Totes of 50 kg are dragged from a shelf onto a moving plate, and slide there on two rails. Design the rail; 600 are needed each year. Measure from the plate's front edge, and sideways from its centre line.

- The tote's underside rides 35 mm above the plate. Its base reaches 188 to each side.
- A tote may arrive up to 10 mm low.
- Fittings on the plate near the front edge are 22.5 high. The tote must not meet them.
- At rest, the tote's rear end is 580 back.
- M5 threads in the 6 mm plate: 65, 215, 385 and 555 back, 180 to the side.
- Room sideways: from 164, where a cable chain moves, to 200.
- Load: 500 N on one rail near its front, as the tote tips aboard.
- Low friction, and no marks on the totes.

The rail is a sliding surface first, so it is polyethylene, sawn from thick sheet. It needs no lubricant, which would bind dust. The section is 30 x 35, and 15 to each side of the screws it stays 1 mm clear of the cable chain. The tote's base overlaps it by 23.

At the front a ramp is routed, 45 long and 12 high, about 15 degrees. It lifts a tote that arrives 10 low. Its toe is still 23 high, just above the 22.5 of the fittings, so a low tote meets the ramp first.

The rail is 590 long, from the front edge to 10 beyond the tote's rear end. Four countersunk M5 x 40 screws go down through it into the plate. Their heads lie 1 mm below the surface, so some wear is allowed before a tote touches steel.

The part in build123d (millimetres):

```python
"""Runner: the sliding rail. The plate's front edge is at x = -385, and x runs to the back; y = 0 is the line of the screws, 180 from the plate's centre line; z = 0 is the plate's top."""

from build123d import *

UP = (0, 0, 1)
DOWN = (0, 0, -1)
EAST = (1, 0, 0)
BACK = (0, 1, 0)
CLEAR = {3: 3.4, 4: 4.5, 5: 5.5, 6: 6.6, 8: 9, 10: 11, 12: 13.5}  # ISO 273, medium
BRIDGE_X = -385
RUNNER = (30, 35)
RUNNER_X = (BRIDGE_X, 205)
RUNNER_SCREWS = (-320, -170, 0, 170)
RUNNER_SUNK = 1
RUNNER_NOSE = 45, 12  # a ramp of 15 degrees lifts the tote aboard: long, high. Its toe lies above the fittings near the plate's front edge


def at(point, way=UP, x=None):
    """A place whose z points along way."""
    x = x or (BACK if abs(way[0]) > 0.9 else Vector(EAST) - Vector(way) * way[0])
    return Plane(point, x, way).location


def boss(d, spots, way, length, mode=Mode.ADD):
    with Locations(*[at(spot, way) for spot in spots]):
        Cylinder(d / 2, length, align=(Align.CENTER, Align.CENTER, Align.MIN), mode=mode)


def bore(d, spots, way, depth):
    boss(d, spots, way, depth, Mode.SUBTRACT)


def cone(d, spots, way, depth):
    with Locations(*[at(spot, way) for spot in spots]):
        Cone(d / 2, 0, depth, align=(Align.CENTER, Align.CENTER, Align.MIN), mode=Mode.SUBTRACT)


def outline(points, radius=0, mode=Mode.ADD):
    with BuildSketch(mode=Mode.PRIVATE) as shape:
        turning = sum(a[0] * b[1] - a[1] * b[0] for a, b in zip(points, [*points[1:], points[0]]))
        Polygon(*(points if turning > 0 else points[::-1]), align=None)
        if radius:
            fillet(shape.vertices(), radius)
    add(shape.sketch, mode=mode)


(wide, high), (front, back) = RUNNER, RUNNER_X
with BuildPart() as part:
    with BuildSketch(Plane.XZ):
        outline([(front, 0), (back, 0), (back, high), (front + RUNNER_NOSE[0], high), (front, high - RUNNER_NOSE[1])])
    extrude(amount=wide / 2, both=True)
    bore(CLEAR[5], [(x, 0, high) for x in RUNNER_SCREWS], DOWN, high)
    cone(2.24 * 5 + 2 * RUNNER_SUNK, [(x, 0, high) for x in RUNNER_SCREWS], DOWN, 1.12 * 5 + RUNNER_SUNK)

result = part.part
```
